Two of these link the shoulder and elbow of a small servo arm, one on each side, which makes 400 a year. At each end, 115 mm apart, the plate is screwed to a 19 mm disc with four M2 threads on a 14 mm circle, one of them on the line between the axes, and a 6.9 mm centring collar 1.5 high. The discs on one side are driven and those on the other run free, so a single plate may see the shoulder's full stall torque of 3.43 N m; flat leads are tied along it with two 2.5 mm cable ties, and when the arm is folded the wrist's fork rests on the shoulder end, 10.5 mm from the axis.

Since the free discs pass on no torque, I size the plate as if it worked alone. It is 2 mm 5052 sheet, 21 mm deep, with round ends of 10.5 mm radius that form the fork's rest. The weakest section runs through the shoulder's eye and two screw holes: 3,430 x 10.5 / 1,050 = 34 MPa at stall, against a yield of about 190.

The 7 mm eyes fit over the collars and do the centring. The screw holes are a close 2.2 mm, which leaves the joint little room to shift.

Four slots of 16 x 8 mm along the middle, where the metal does least in bending, save about 2.5 g per plate. The 6 mm bridges between them give the cable ties a place to sit. A flat outline with holes is laser work: no tool, and the same plate fits both sides. Tumbling takes off the burrs, and black anodising finishes it.

The model, in OpenSCAD:

```openscad
// Upper arm plate.

$fn = 96;

M2_CLOSE = 2.2;
BOLT_CIRCLE = 14;  // four M2 threads in the disc at each end
HORN_EYE = 7;
UPPER_L = 115;
PLATE_T = 2;
PLATE_R = 10.5;
UPPER_SLOTS = 4;
UPPER_SLOT = [16, 8];
UPPER_BRIDGE = 6;

// Slot centred on the origin, along x
module slot(centres, width) {
    hull()
        for (side = [-1, 1])
            translate([side * centres / 2, 0])
                circle(d = width);
}

module bolts() {
    for (a = [0, 90, 180, 270])
        rotate(a)
            translate([BOLT_CIRCLE / 2, 0])
                circle(d = M2_CLOSE);
}

module plate() {
    linear_extrude(PLATE_T)
        difference() {
            translate([UPPER_L / 2, 0])
                slot(UPPER_L, 2 * PLATE_R);

            // lightening slots
            for (i = [0 : UPPER_SLOTS - 1])
                translate([UPPER_L / 2 + (i - (UPPER_SLOTS - 1) / 2) * (UPPER_SLOT[0] + UPPER_BRIDGE), 0])
                    slot(UPPER_SLOT[0] - UPPER_SLOT[1], UPPER_SLOT[1]);

            for (x = [0, UPPER_L])
                translate([x, 0]) {
                    circle(d = HORN_EYE);
                    bolts();
                }
        }
}

plate();
```
